- A small pneumatic tyre slides onto a plain drum from the outboard end. This part then keeps it there, and comes off again to change the tyre.
- Drum end: 165 mm outside, 149 mm inside, with ten M4 threads on a 157 mm circle.
- The bead lies against the part from 165 mm outward; the sidewall bulges from 183 mm.
- At 2.5 bar the tyre pushes outward with about 3.3 kN, spread round the bead.
- Exposed to mud, stones and washing.
- 400 pieces a year.

Tyre changes call for a removable flange, and a flat ring is the simplest one. I choose 3 mm 6061-T6, laser-cut and powder coated.

At 182 mm outside it covers 8.5 mm of bead and stays within the sidewall's bulge. The push is 3,300 / (π × 174) = 6 N/mm. Acting 8.5 mm outside the screw circle, it would bend a ring clamped all round with 6 × 8.5 × 6 / 3² = 34 MPa. But ten screws hold this one, 49 mm apart, and each takes 330 N. If only 20 mm of metal beside each hole carries that, the stress is 330 × 8.5 × 6 / (20 × 3²) = 94 MPa, about a third of the alloy's yield of about 275 MPa.

The bore is 148 mm, close to the drum's. That alone would leave 2.3 mm of metal inside each 4.5 mm screw hole. A rounded lobe at every screw reaches 4.5 mm further in and makes it 6.8 mm, without widening the whole ring. Radii of 8 mm blend the lobes into the bore.

If the screws are loosened with air in the tyre, its 3.3 kN can throw the ring off at whoever kneels there. So it bears the warning "LET AIR OUT FIRST", in letters 3 mm high between two screws. The line is about 39 mm long, and the screws' heads, 7.6 mm across, leave 41 mm. It stands on both faces, because the flat ring can go back on either way round, and a single mark could end up hidden against the drum. A laser burns it through the finished coat: powder would clog letters cut before coating, and stones and washing would wear print away. The bare 6061 in the letters only dulls.

The model, in build123d:

```python
"""Bead ring. "LET AIR OUT FIRST" is laser-marked on both faces after coating, and is left undrawn."""

import math
from build123d import *

M4_CLEAR = 4.5
RING_D, RING_T, RING_BORE, LOBE_D, LOBE_IN = 182, 3, 148, 30, 4.5
RIM_SCREWS, RIM_PCD = 10, 157


def polar(r, degrees):
    return (r * math.cos(math.radians(degrees)), r * math.sin(math.radians(degrees)))


def circle_of(d, count, start=0):
    return [polar(d / 2, start + k * 360 / count) for k in range(count)]


RIM_HOLES = circle_of(RIM_PCD, RIM_SCREWS, 180 / RIM_SCREWS)

with BuildPart() as ring:
    with BuildSketch() as outline:
        Circle(RING_D / 2)
        Circle(RING_BORE / 2, mode=Mode.SUBTRACT)
        with PolarLocations(RING_BORE / 2 - LOBE_IN + LOBE_D / 2, RIM_SCREWS, 180 / RIM_SCREWS):
            Circle(LOBE_D / 2)
        Circle(RING_D / 2, mode=Mode.INTERSECT)
        fillet([v for v in outline.vertices() if abs(math.hypot(v.X, v.Y) - RING_BORE / 2) < 0.01 and abs(v.Y) > 0.01], 8)
    extrude(amount=RING_T)
    with Locations(*RIM_HOLES):
        Hole(M4_CLEAR / 2)

result = ring.part
```
